Heights Z from the servo's bottom, radii from this gear's own axis, mm.
- Second compound gear of a hobby servo's four-stage train. The motor's pinion lies right beneath it, under a fixed hood.
- The hood is 7.4 across up to Z 24.9. A post on it, 4.6 across, ends at Z 27.6 and carries a fixed 1.5 steel pin, on which the gear turns.
- Input: 10-tooth pinion, module 0.3, 20°, shift +0.4, centres 9.2, Z 23.2 to 25.25. Reduction 51:10. The wheel fixed to that pinion turns just below, top face Z 23.2.
- Output: 35-tooth wheel, module 0.4, shift +0.14, on the same axis as the input, Z 30.6 to 33.4. Reduction 35:10.
- Between them, a pinion of radius 3.7 on that axis fills Z 25.3 to 30.6.
- The housing closes the top at Z 33.6.
- 0.043 N m at stall, 466 rpm, greased.
- 200,000 a year.

Its pin stands on a hood, so the gear is a bell: the wheel at the mouth, the pinion on the crown. The 8 mm hollow clears the hood by 0.3 mm all round. Outside, the bell is 10.2 mm across, because the neighbouring pinion leaves only 9.2 - 3.7 = 5.5 mm of radius.

Acetal suits it: low friction on the steel pin, and strong enough for 0.043 / 0.002 = 21.5 N on the small teeth. The 10-tooth pinion keeps 0.9 mm of wall over its 1.53 mm bore. The crown is 1.5 mm thick and passes the torque from bell to pinion.

The wheel has 51 teeth of module 0.3 and a 1.5 mm face. It runs 0.3 mm above the gear below, so the three gate marks round its mouth lie in dimples 0.4 mm deep and their stubs cannot scrape. One mould half forms both sets of teeth and the bore, for concentricity.

The model, in build123d:

```python
"""Second gear. A bell over the hood: wheel at its mouth, pinion on its crown."""

from math import acos, cos, pi, radians, sin, tan
from build123d import *

DRAFT = 1
LEAD_IN = 0.3
STAGE_2 = (0.3, 10, 51, 0.4, -0.23, 0.14)
STAGE_3 = (0.4, 10, 35, 0.4, 0.14, 0.1)
PRESSURE_ANGLE, PINION_DEPTH, WHEEL_DEPTH = 20, 2.25, 2.35  # tooth depths in modules; the wheels have full round roots
FACE_1, FACE_2, FACE_3, FACE_4 = 1, 1.5, 2.8, 5
WHEEL_GAP, END_PLAY, HUB_RISE = 0.3, 0.1, 0.1  # the gap between wheels outlasts the end play of both
RUN_PLAY = 0.03
WHEEL_1_Z = 22.2
WHEEL_2_Z = WHEEL_1_Z + FACE_1 + WHEEL_GAP
WHEEL_4_Z = WHEEL_2_Z + FACE_2 + WHEEL_GAP
WHEEL_3_Z = WHEEL_4_Z + FACE_4 + WHEEL_GAP
TRAIN_TOP = WHEEL_3_Z + FACE_3 + HUB_RISE
PIN_D = 1.5
PIN_BORE = PIN_D + RUN_PLAY
BELL_D, BELL_BORE, BELL_TOP = 10.2, 8, 29.2
DIMPLE_D = 1.4
DIMPLE_H = 0.4
BELL_GATE_R = 5.1
HOOD_POST_TOP = 27.6


def level(z, down=False):
    """The sketch plane at height z, facing up or down."""
    return Plane(origin=(0, 0, z), x_dir=(1, 0, 0), z_dir=(0, 0, -1 if down else 1))


def disc(plane, diameter, at=((0, 0),)):
    with BuildSketch(plane) as outline:
        with Locations(*at):
            Circle(diameter / 2)
    return outline.sketch


def polar(radius, angle):
    return radius * cos(angle), radius * sin(angle)


def turned(points, x=0):
    """A half section (radius, z) for revolving about the upright axis through x."""
    with BuildSketch(Plane.XZ) as section:
        Polygon(*[(x + r, z) for r, z in points], align=None)
    return section.sketch


def tip_radius(module, count, shift):
    return module * (count / 2 + 1 + shift)


def teeth(z, module, count, shift, depth, thinning=0):
    """An involute gear with round roots; one tooth is centred on +X."""
    alpha = radians(PRESSURE_ANGLE)
    base, tip = module * count / 2 * cos(alpha), tip_radius(module, count, shift)
    root, form = tip - depth * module, tip - 2.05 * module
    start = max(base, form)

    def half_angle(r):
        roll = acos(min(base / r, 1))
        return (pi / 2 + 2 * shift * tan(alpha) - thinning) / count + tan(alpha) - alpha - tan(roll) + roll

    radii = [start + (tip - start) * (k / 4) ** 1.5 for k in range(5)]
    foot, land, pitch = half_angle(start), half_angle(tip), 2 * pi / count
    edges = []
    for middle in (k * pitch for k in range(count)):
        for side in (-1, 1):
            edges.append(Edge.make_spline([Vector(polar(r, middle + side * half_angle(r))) for r in radii]))
            if form < start:
                edges.append(Edge.make_line(polar(form, middle + side * foot), polar(start, middle + side * foot)))
        edges.append(Edge.make_three_point_arc(polar(tip, middle - land), polar(tip, middle), polar(tip, middle + land)))
        edges.append(Edge.make_three_point_arc(polar(form, middle + foot), polar(root, middle + pitch / 2), polar(form, middle + pitch - foot)))
    with BuildSketch(level(z)) as outline:
        make_face(edges)
    return outline.sketch


def pinion_teeth(z, stage):
    module, count, _, shift, _, _ = stage
    return teeth(z, module, count, shift, PINION_DEPTH)


def wheel_teeth(z, stage):
    """The backlash comes off the wheel."""
    module, _, count, _, shift, backlash = stage
    return teeth(z, module, count, shift, WHEEL_DEPTH, backlash)


def pin_bore(z0, z1):
    """With a lead-in below, where the standing pin enters."""
    r = PIN_BORE / 2
    return turned([(0, z0), (r + LEAD_IN, z0), (r, z0 + LEAD_IN), (r, z1), (0, z1)])


ceiling = HOOD_POST_TOP + END_PLAY
with BuildPart() as gear:
    extrude(wheel_teeth(WHEEL_2_Z, STAGE_2), FACE_2)
    extrude(disc(level(WHEEL_2_Z + FACE_2), BELL_D), BELL_TOP - WHEEL_2_Z - FACE_2, taper=DRAFT)
    fillet(gear.edges().group_by(Axis.Z)[-1], 0.6)
    extrude(pinion_teeth(BELL_TOP, STAGE_3).rotate(Axis.Z, 180 / STAGE_3[1]), TRAIN_TOP - BELL_TOP)
    with BuildPart(mode=Mode.SUBTRACT) as hollow:
        extrude(disc(level(WHEEL_2_Z), BELL_BORE), ceiling - WHEEL_2_Z, taper=DRAFT)
        fillet(hollow.edges().group_by(Axis.Z)[-1], 0.4)
    revolve(pin_bore(ceiling, TRAIN_TOP), Axis.Z, mode=Mode.SUBTRACT)
    with BuildSketch(level(WHEEL_2_Z)):
        with PolarLocations(BELL_GATE_R, 3):
            Circle(DIMPLE_D / 2)
    extrude(amount=DIMPLE_H, taper=20, mode=Mode.SUBTRACT)

result = gear.part
```
